The two halves of a telescopic robot slide on a rectangular steel tube with 5 mm walls, and a rubber buffer on the tube's side ends the travel against steel lugs. This piece holds the buffer. The buffer is 24 mm in diameter and 25 long, and is held by one M10 × 35 cap screw through its middle. The lugs' ends pass 20 mm from the tube's face, and strike the buffer from either side along the tube with up to 6 kN, centred about 30 mm from that face. The tube can't be reached from inside here. Eighty are needed a year.

A 5 mm wall is too thin for an M10 thread under a sideways blow, and no nut can be held inside the tube. A block welded on outside gives the thread its depth.

It is sawn from S355 flat bar, 45 × 45 mm and 15 thick, then drilled and tapped M10 right through. The screw enters it by 35 - 25 = 10 mm. The 15 mm height leaves 5 mm below the passing lugs, and lifts the buffer so that the lugs meet it over 20 of its 25 mm.

The blow's moment is 6 kN × 30 mm = 180 N m. Over a 45 mm foot this puts about 4 kN on the weld at each edge, which a fillet weld carries easily.

The part in CadQuery (millimetres):

```python
"""Stop pad."""

import cadquery as cq

PAD_W = 45
PAD_T = 15

result = (
    cq.Workplane("XY")
    .box(PAD_W, PAD_W, PAD_T, centered=(True, True, False))
    .faces(">Z")
    .workplane()
    .hole(10)
)
```
